Each of the three adjusters on our sensor stage has a stainless steel screw, M4 x 0.5, with crests ground to 4.00 mm. It needs a nut that also guides it. One design serves all three, so 900 a year.

Datum is the outer face of the block that carries the nut. The block is 6 mm thick there, with a plain 7.0 mm hole right through. Outside it, a knob fixed to the screw comes down over the nut. The knob is hollow, 10 mm across and 8 mm deep, and its floor must land on the nut when its rim is still 2 mm from the block: that is the end of the travel.

In one position the screw's tip pushes on a 45° face. It then feels up to 7 N sideways, 20 mm behind the datum. The screws are turned by hand, rarely, and must not feel loose. There must be a way to oil the thread in place.

Brass runs well on stainless steel at hand speed and cuts a clean fine thread, so the bush is turned from C360 bar. Shank, shoulder, guide and thread come from one chucking and share one axis.

The head stands 10 mm out of the block, which puts the knob's floor on it with the rim 2 mm away. At 9.5 mm across, it clears the knob's hollow by 0.25 mm all round. The thread fills the head, 20 turns.

Sideways force should not ride on thread flanks. The 6 mm shank is therefore bored plain to 4.03 mm and guides the screw by its ground crests. With 7 N at the tip, the shank's end carries about 7 x 20 / 6 = 23 N.

Outside, the shank is 6.96 mm, leaving a thin gap for retaining compound. A 2 mm oil hole enters the thread 2.7 mm from the block, and is uncovered when the knob is backed out.

CAD program (CadQuery, mm):

```python
"""Screw bush."""

import cadquery as cq

FINE_D = 4
BUSH_D, BUSH_L, BUSH_SHANK = 9.5, 10, 7
BUSH_GUIDE_D = FINE_D + 0.03  # the shank guides the screw by its ground crests
OIL_HOLE_D, OIL_HOLE_Z = 2, 2.7
BLOCK_T = 6

r, shank, thread, guide = BUSH_D / 2, BUSH_SHANK / 2 - 0.02, FINE_D / 2, BUSH_GUIDE_D / 2

bush = (
    cq.Workplane("XZ")
    .polyline([(guide, -BLOCK_T), (shank, -BLOCK_T), (shank, 0), (r, 0), (r, BUSH_L - 0.4), (r - 0.4, BUSH_L),
               (thread, BUSH_L), (thread, 0), (guide, 0)])
    .close()
    .revolve(360, (0, 0, 0), (0, 1, 0))
)
oil_hole = cq.Workplane("YZ").center(0, OIL_HOLE_Z).circle(OIL_HOLE_D / 2).extrude(BUSH_D)

result = bush.cut(oil_hole)
```
